Where a robot's Ø44 cable harness leaves a fixed run for a free loop, it has to be held so that the loop's movement doesn't travel back along it. This happens at two places, the column's foot and the elbow, and one part should serve both. Each place offers a flat pad, at least 68 mm wide, with two M6 threads 40 mm apart on a level line. The harness runs parallel to that line, its centre 58 mm out from the pad. At the foot it lies on the part, its underside 28 mm above the screws' level; at the elbow it hangs beneath, its top 24 mm above that level. Three 4.8 mm cable ties hold it, each breaking at 220 N, and the part must outlast them. Shop dust and splash; 600 a year.

An angle bracket suits both places: the harness is tied on top of the shelf at one and under it at the other. It is laser-cut from 4 mm S235, folded once, deburred and painted.

If all three ties are pulled to breaking, 660 N acts 56 mm from the middle of the upright leg. Beside the two screw holes the leg has 54.8 × 4 mm left, which gives 253 MPa at the surface. It folds only when the whole section yields, at about 1.5 × 235 = 352 MPa, so the ties go first.

The leg is 40 mm high and 68 mm wide, like the narrower pad. The shelf reaches 84 mm out and widens to 120 mm, to support the harness before and after the ties. Three pairs of slots, 20 mm apart, straddle the harness's centre line at 58 mm. Each slot is 4 × 10 mm, so a tie threads through easily.

CAD program (build123d, mm):

```python
"""Harness ledge, lying on its back: z = 0 is the face on the pad, x points up once it is fitted, and the screws' level is x = 12."""

from collections import namedtuple
from build123d import *

CLEAR = {3: 3.4, 4: 4.5, 5: 5.5, 6: 6.6, 8: 9, 10: 11, 12: 13.5, 16: 17.5, 20: 22}


def oblong(x0, x1, y0, y1):
    return [(x0, y0), (x1, y0), (x1, y1), (x0, y1)]


LEDGE_W = 120
LEDGE_L = 84
LEDGE_H = 40
LEDGE_SCREWS, TIES, TIE_AT, TIE_SPAN = [-20, 20], [-20, 0, 20], 58, 26
SHEET_T = 4


def rear(x, y=0, z=0):
    return Plane((x, y, z), (0, 1, 0), (1, 0, 0))


Feature = namedtuple("Feature", "kind name at size")
FEATURES = []


def listed(kind, name, at, **size):
    FEATURES.append(Feature(kind, name, at, size))


def outline(points, radius=0):
    """A polygon with round corners; a third number gives a corner a radius of its own."""
    with BuildSketch() as shape:
        with BuildLine():
            Polyline(*[p[:2] for p in points], close=True)
        make_face()
        for p in points:
            if r := p[2] if len(p) > 2 else radius:
                fillet(shape.vertices().sort_by_distance((*p[:2], 0))[0], r)
    return shape.sketch


def raised(at, shape, height, radius=0, mode=Mode.ADD):
    """Extrudes a sketch, or a polygon's points, from a face."""
    sketch = outline(shape, radius) if isinstance(shape, list) else shape
    return extrude(at.location * sketch, height, dir=at.z_dir, mode=mode)


def pierced(points, radius=0, holes=(), windows=()):
    """A blank's sketch: holes are (diameter, points), windows (points, radius)."""
    with BuildSketch() as blank:
        add(outline(points, radius))
        for d, places in holes:
            with Locations(*places):
                Circle(d / 2, mode=Mode.SUBTRACT)
        for window in windows:
            add(outline(*window), mode=Mode.SUBTRACT)
    return blank.sketch


def folded(legs, bends, t=SHEET_T):
    """Sheet that is folded up by right angles. Each leg is (flat length, sketch from x = 0); each bend is (y0, y1)."""
    listed("folded", "", Plane.XY, legs=legs, bends=bends, thickness=t)
    at = Plane.XY
    for (length, shape), bend in zip(legs, [*bends, None]):
        raised(at, shape, t)
        if bend:
            edge = at.location * rear(length).location * outline(oblong(*bend, 0, t))
            revolve(edge, Axis(at.from_local_coords((length, 0, 2 * t)), -at.y_dir), 90)
            at = Plane(at.from_local_coords((length + 2 * t, 0, 2 * t)), at.z_dir, -at.x_dir)


with BuildPart() as part:
    leg, shelf, half = LEDGE_H - 2 * SHEET_T, LEDGE_L - 2 * SHEET_T, LEDGE_W / 2
    slots = [(oblong(x - 2, x + 2, y - 5, y + 5), 1) for y in TIES for x in (TIE_AT - 2 * SHEET_T + side * TIE_SPAN / 2 for side in (-1, 1))]
    folded([(leg, pierced([(0, -34), (leg, -34, 0), (leg, 34, 0), (0, 34)], 4, [(CLEAR[6], [(LEDGE_H - 28, y) for y in LEDGE_SCREWS])])),
            (shelf, pierced(oblong(0, shelf, -half, half), 4, windows=slots))], [(-34, 34)])

result = part.part
```
